Each rear wheel of a field robot hangs on two links and a spring damper. A pair of these parts, one on each side of a 90 mm wide frame tube, holds their inner ends.

Datum: the lowest frame bolt; x toward the wheel, y up, in mm.

- Frame bolts M10: (0, 0), (0, 55), (0, 175).
- Link pivots, 16 mm shoulder screws: (45.5, -35) and (45.5, 150).
- Damper's upper eye, 16 mm shoulder screw: (178, 189).
- A cable socket on M4 screws: (0, 99) and (0, 149).
- It must take the hooks of tow and lashing straps.
- Loads on each part: up to 13 kN along the lower link in a rut, and 2.1 kN upward at the damper's eye.
- Mud, stones and washing down.
- 40 a year.

The pivots decide the material. 13 kN on a 16 mm pin, over the 4.2 mm left between lead-ins in a 5 mm plate, presses with 193 MPa. S355 carries that without bosses or pressed bushes.

The plate is flat, 224 x 285 mm, and laser-cut. An arm reaches out at the top to the damper's eye; below it the edge steps back to 133 mm from the bolts, and the foot is shorter still. Each screw hole keeps at least 18 mm from its centre to the edge.

Three 24 mm holes between bolts and edge take the hooks. The frame holes are 10.5 mm, but the three pivots are drilled and reamed to 16, so that the links stay parallel. They are masked when the plate is powder coated black; paint in them would spoil the fit.

The model, in build123d:

```python
"""Rear cheek. x is measured from the wheel's steering axis and y from the ground, so the lowest frame bolt is at (-305, 1010)."""

import math
from build123d import *

WHEELBASE = 1800
M10 = 10.5
LEAD_IN, SMALL_LEAD_IN = 0.8, 0.4
RAIL_LENGTH = 1150
CORNER_W = 90
CORNER_D = 40
CORNER_Z = (940, 1205)
CHEEK_T, CHEEK_BOLT_Z = 5, (1010, 1065, 1185)
BUSH_BORE = 16
LINK_LENGTH = 230
LINK_SLOPE = 19
POST_PIVOT_U = -42
POST_PIVOT_Z = (900, 1085)
LINK_WAY = Vector(0, math.cos(math.radians(LINK_SLOPE)), -math.sin(math.radians(LINK_SLOPE)))
PIVOTS = [Vector(0, POST_PIVOT_U, z) - LINK_WAY * LINK_LENGTH for z in POST_PIVOT_Z]
DAMPER_ON_LINK, DAMPER_LENGTH = 140, {"rear": 270, "front": 360}
DAMPER_FOOT = PIVOTS[0] + LINK_WAY * DAMPER_ON_LINK
CHEEK_BOLT_U = RAIL_LENGTH / 2 + CORNER_D / 2 - WHEELBASE / 2
TOW_EYES = [(-245, 1040), (-245, 1095), (-207, 1068)]  # they take the hook of a tow or lashing strap
CONNECTOR_AT = Vector(CORNER_W / 2 + CHEEK_T + 34, -280, 1134)  # where the cable's plug meets its socket
CONNECTOR_SCREWS = (-25, 25)
Z = Vector(0, 0, 1)
ON_BASE = (Align.CENTER, Align.CENTER, Align.MIN)
CUT = Mode.SUBTRACT


def outline(corners):
    """A flat face through corners (x, y) or (x, y, radius)."""
    with BuildSketch() as face:
        Polygon(*[c[:2] for c in corners], align=None)
        for c in corners:
            if len(c) > 2:
                fillet(face.vertices().sort_by_distance((c[0], c[1], 0))[0], c[2])
    return face.sketch


def rod(at, way, diameter, length, mode=Mode.ADD):
    with Locations(Plane(at, z_dir=way)):
        Cylinder(diameter / 2, length, align=ON_BASE, mode=mode)


def holes(points, diameter):
    """Through holes along Z."""
    with Locations(*points):
        Hole(diameter / 2)


def cross_hole(at, way, diameter, span):
    rod(Vector(at) - way * span / 2, way, diameter, span, CUT)


def pivot_hole(at, way, diameter, span, lead_in=LEAD_IN):
    """A through hole with a lead-in at each mouth."""
    cross_hole(at, way, diameter, span)
    with Locations(*[Plane(Vector(at) + out * span / 2, z_dir=-out) for out in (way, -way)]):
        Cone(diameter / 2 + lead_in, diameter / 2, lead_in, align=ON_BASE, mode=CUT)


end = "rear"

back, eye_u, eye_z = CHEEK_BOLT_U - CORNER_D / 2, DAMPER_FOOT.Y, DAMPER_FOOT.Z + DAMPER_LENGTH[end]
top, nose = round(eye_z) + 26, round(eye_u) + 26
ridge = [(nose - 56, top, 30), (back, CORNER_Z[1] + 20, 15)] if end == "front" else [(back, top, 15)]
with BuildPart() as plate:
    extrude(outline([(back, CORNER_Z[0], 6), (-215, CORNER_Z[0], 20), (-172, 1010, 30), (-172, top - 95, 30), (nose, top - 50, 15), (nose, top, 20), *ridge]), CHEEK_T / 2, both=True)
    holes([(CHEEK_BOLT_U, z) for z in CHEEK_BOLT_Z], M10)
    for p in [(p.Y, p.Z) for p in PIVOTS] + [(eye_u, eye_z)]:
        pivot_hole(p, Z, BUSH_BORE, CHEEK_T, SMALL_LEAD_IN)
    holes(TOW_EYES, 24)
    holes([(CHEEK_BOLT_U, CONNECTOR_AT.Z + z) for z in CONNECTOR_SCREWS], 4)

result = plate.part
```
